This part holds a round clear lens, 50 mm across with a 120° V bevel, in a metal spectacle frame. An optician must be able to change the lens, so the part opens at its outer side, where a screwed lock joins its ends and leaves 0.3 mm between them. The lens must sit 0.3 to 0.5 mm deep all round. Through the lock a spread temple applies 147 N·mm of twist about the vertical, shared by both ends. A bridge is brazed along the nose side, a nose pad's arm behind and a sun lens's hinge on top; the sun lens's rim closes to 0.7 mm in front. The shop's benders take plain wire only. 200,000 a year are needed.

A hoop of nickel silver wire gives one section all round and brazes readily to its neighbours. As the benders can't take grooved wire, flat wire is wound first and the groove is then turned in the hoop.

The wire is 1.4 mm thick radially and 2.7 mm front to back. Each end takes about 74 N·mm, which is 57 MPa of shear in the plain section; the groove raises that, so the depth is worth having.

The lens lies 0.35 mm deep behind both lips. The groove's root is 49.97 mm across, 0.03 mm under the lens, so closing the lock nips the lens by a set amount. The groove has the bevel's own 120° flanks and a 0.4 mm flat at its root. Outer corners are rounded by 0.2 mm.

The model, in FreeCAD:

```python
"""Fixed rim."""

from math import cos, degrees, radians, sin, tan

import FreeCAD as App
import Part
from FreeCAD import Vector

LENS_D = 50
BEVEL, RIDGE, GROOVE = 120, 0.4, 0.35  # standard spectacle V bevel, land on its ridge, how deep it lies in the rim
FIXED_NIP = 0.03
RIM_T, EDGE_R = 1.4, 0.2  # rim wire: radial, corner radius
FIXED_W = 2.7
RIM_SPLIT = 0.3  # between the fixed rim's ends when its lock is shut: too wide for braze to run in
RIM_IN = LENS_D / 2 - GROOVE
RIM_MID = RIM_IN + RIM_T / 2


def flank(nip):
    return (GROOVE - nip / 2) * tan(radians(BEVEL / 2))


def corner(x, z, start):
    """Quarter round about (x, z), from the start angle."""
    points = [
        Vector(x + EDGE_R * cos(radians(a)), 0, z + EDGE_R * sin(radians(a)))
        for a in (start, start + 45, start + 90)
    ]
    return Part.Arc(*points).toShape()


width = FIXED_W
nip = FIXED_NIP
split = RIM_SPLIT

gap, root, mouth = degrees(split / RIM_MID), (LENS_D - nip) / 2, RIDGE / 2 + flank(nip)
rim_out, top = RIM_IN + RIM_T, width / 2
x1, x2, z = RIM_IN + EDGE_R, rim_out - EDGE_R, top - EDGE_R  # centres of the corners

groove = Part.makePolygon(
    [
        Vector(RIM_IN, 0, z),
        Vector(RIM_IN, 0, mouth),
        Vector(root, 0, RIDGE / 2),
        Vector(root, 0, -RIDGE / 2),
        Vector(RIM_IN, 0, -mouth),
        Vector(RIM_IN, 0, -z),
    ]
)
profile = Part.Wire(
    [
        Part.makeLine(Vector(x1, 0, -top), Vector(x2, 0, -top)),
        corner(x2, -z, 270),
        Part.makeLine(Vector(rim_out, 0, -z), Vector(rim_out, 0, z)),
        corner(x2, z, 0),
        Part.makeLine(Vector(x2, 0, top), Vector(x1, 0, top)),
        corner(x1, z, 90),
        *groove.Edges,
        corner(x1, -z, 180),
    ]
)
hoop = (
    Part.Face(profile)
    .revolve(Vector(0, 0, 0), Vector(0, 0, 1), 360 - gap)
    .rotated(Vector(0, 0, 0), Vector(0, 0, 1), gap / 2)
)

result = hoop
Part.show(result)
```
